Bolted to a bulkhead at each end of a pallet shuttle, this case holds the lift's gears. From the mid-point between the cranks and the bulkhead's face (mm), crank axes are at x = ±128.75, an idler at 23.75 and the reducer at −52.5, all at y = 0. The gears are 110 across and run from z = 20 to 48; a separate lid with the front bearings closes the case at z = 49. The rear bearings, 62 x 16, begin at z = 3 and push sideways with up to 7 kN. The reducer comes through the bulkhead: 68 spigot 8 long, four M6 screws on an 80 circle. M8 screws at x = ±185, y = ±51 clamp lid and case to the bulkhead, and dowels of 8 diameter at (−188, −33) and (188, 33) locate both faces. Room: x = ±200, y = ±66; 400 a year.

Bearing positions matter most, so pocket, rear seats and front dowel holes are milled in one set-up. At 400 a year, flat bar of 6061-T6 can be milled without a casting pattern. The bearings press on it with only 7,000/(62 x 16) = 7 MPa.

The block is 396 x 127 x 49. A floor of 19 takes each bearing 16.2 deep and leaves a lip of 2.8 behind it; the extra 0.2 is end play. The pocket follows the gears in circles of 114, so at least 6.5 of wall remains at the sides.

Round the pinion the pocket is 98 across, so the reducer's four screws can be driven from inside, their heads sunk in the floor. Behind it an 8.5 recess centres the spigot. Four more M8 threads, 22 deep, sit where the pocket narrows between the gears. They hold the lid before the case is bolted to the bulkhead.

The part in CadQuery (millimetres):

```python
"""Gear case."""

import math
import cadquery as cq

PITCH = {3: 0.5, 4: 0.7, 5: 0.8, 6: 1, 8: 1.25, 10: 1.5, 12: 1, 22: 1}  # ISO metric; fine threads on sensors and switches
CLEAR = {3: 3.4, 4: 4.5, 5: 5.5, 6: 6.6, 8: 9, 10: 11}  # ISO 273 clearance holes
LEAD_IN = 0.5  # chamfer on shaft ends, shoulders and bores
PRESS = 0.03
BEARINGS = {6205: (25, 52, 15, 33.6), 6305: (25, 62, 17, 36.6), 6206: (30, 62, 16, 40), 6208: (40, 80, 18, 52.6)}  # ISO 15: bore, outside, width, inner ring's shoulder
REDUCER_PCD = 80
REDUCER_PILOT = (68, 8)
MODULE = 2.5
GEAR_TEETH = 42
PINION_TEETH = 19
MESH = MODULE * (GEAR_TEETH + PINION_TEETH) / 2
CRANK_Y = MESH + MODULE * GEAR_TEETH / 2
PINION_Y, IDLER_Y = MESH - CRANK_Y, 2 * MESH - CRANK_Y
GEAR_AXES = (-CRANK_Y, IDLER_Y, CRANK_Y)
CASE_L = 396
CASE_H = 127
CASE_T = 49
CASE_FLOOR = 19
GEAR_ROOM = 114
PINION_ROOM = 98
PINION_HOLE = 56
REAR_BEARING, CRANK_BEARING = 6206, 6208  # the 6208 takes 8.7 of 19 kN static, and 14.3 with the pallet 100 off centre
BEARING_LIPS, END_PLAY = {REAR_BEARING: 54, CRANK_BEARING: 70}, 0.2
CASE_BOLTS, LID_BOLTS = ([(s * y, t * 51) for s in (-1, 1) for t in (-1, 1)] for y in (185, MESH))  # into the bulkhead; into the case
CASE_DOWELS = [(-188, -33), (188, 33)]


def square(pcd):
    """Four places on a bolt circle, on the diagonals."""
    return [(sx * pcd / math.sqrt(8), sy * pcd / math.sqrt(8)) for sx in (-1, 1) for sy in (-1, 1)]


def blind_thread(body, size, depth):
    """Tapped holes at the pushed points; the drill goes three pitches deeper."""
    return body.cboreHole(size - PITCH[size], size, depth, depth + 3 * PITCH[size])


def lead_in(body, diameter, z):
    """Chamfers the mouths of bores at height z."""
    return (
        body.edges("%CIRCLE")
        .filter(lambda e: abs(e.radius() - diameter / 2) < 1e-4 and abs(e.Center().z - z) < 1e-4)
        .chamfer(LEAD_IN)
    )


REDUCER_SCREWS = [(PINION_Y + y, z) for y, z in square(REDUCER_PCD)]
DOWEL_DEPTH = 10
CASE_THREAD = 22
REDUCER_SINK = (11, 6.5)
PILOT_DEPTH = REDUCER_PILOT[1] + 0.5


def gear_room():
    """The pocket in which the gears run."""
    floor = cq.Workplane("XY", origin=(0, 0, CASE_FLOOR))
    room = floor.moveTo(PINION_Y, 0).circle(PINION_ROOM / 2).extrude(CASE_T)
    for y in GEAR_AXES:
        room = room.union(floor.moveTo(y, 0).circle(GEAR_ROOM / 2).extrude(CASE_T))
    return room.edges("|Z").filter(lambda e: abs(e.Center().y) > 1).fillet(4)


_, seat, width, _ = BEARINGS[REAR_BEARING]
axes = [(y, 0) for y in GEAR_AXES]
bottom = cq.Workplane(cq.Plane(origin=(0, 0, 0), xDir=(1, 0, 0), normal=(0, 0, -1)))
floor = cq.Workplane("XY", origin=(0, 0, CASE_FLOOR))
top = cq.Workplane("XY", origin=(0, 0, CASE_T))

case = cq.Workplane("XY").box(CASE_L, CASE_H, CASE_T, centered=(True, True, False)).cut(gear_room())
case = (
    case.copyWorkplane(floor)
    .pushPoints(axes)
    .cboreHole(BEARING_LIPS[REAR_BEARING], seat, width + END_PLAY, CASE_FLOOR)
)
case = lead_in(case, seat, CASE_FLOOR)
case = (
    case.copyWorkplane(bottom)
    .pushPoints([(PINION_Y, 0)])
    .cboreHole(PINION_HOLE, REDUCER_PILOT[0], PILOT_DEPTH, CASE_FLOOR)
)
case = lead_in(case, REDUCER_PILOT[0], 0)
case = (
    case.copyWorkplane(floor)
    .pushPoints(REDUCER_SCREWS)
    .cboreHole(CLEAR[6], REDUCER_SINK[0], REDUCER_SINK[1], CASE_FLOOR)
)
case = blind_thread(case.copyWorkplane(top).pushPoints(LID_BOLTS), 8, CASE_THREAD)
case = case.copyWorkplane(top).pushPoints(CASE_BOLTS).hole(CLEAR[8])

dowel = 8 - PRESS
for face, points in ((bottom, [(y, -z) for y, z in CASE_DOWELS]), (top, CASE_DOWELS)):
    case = case.copyWorkplane(face).pushPoints(points).cskHole(dowel, dowel + 2 * LEAD_IN, 90, DOWEL_DEPTH)

result = case
```
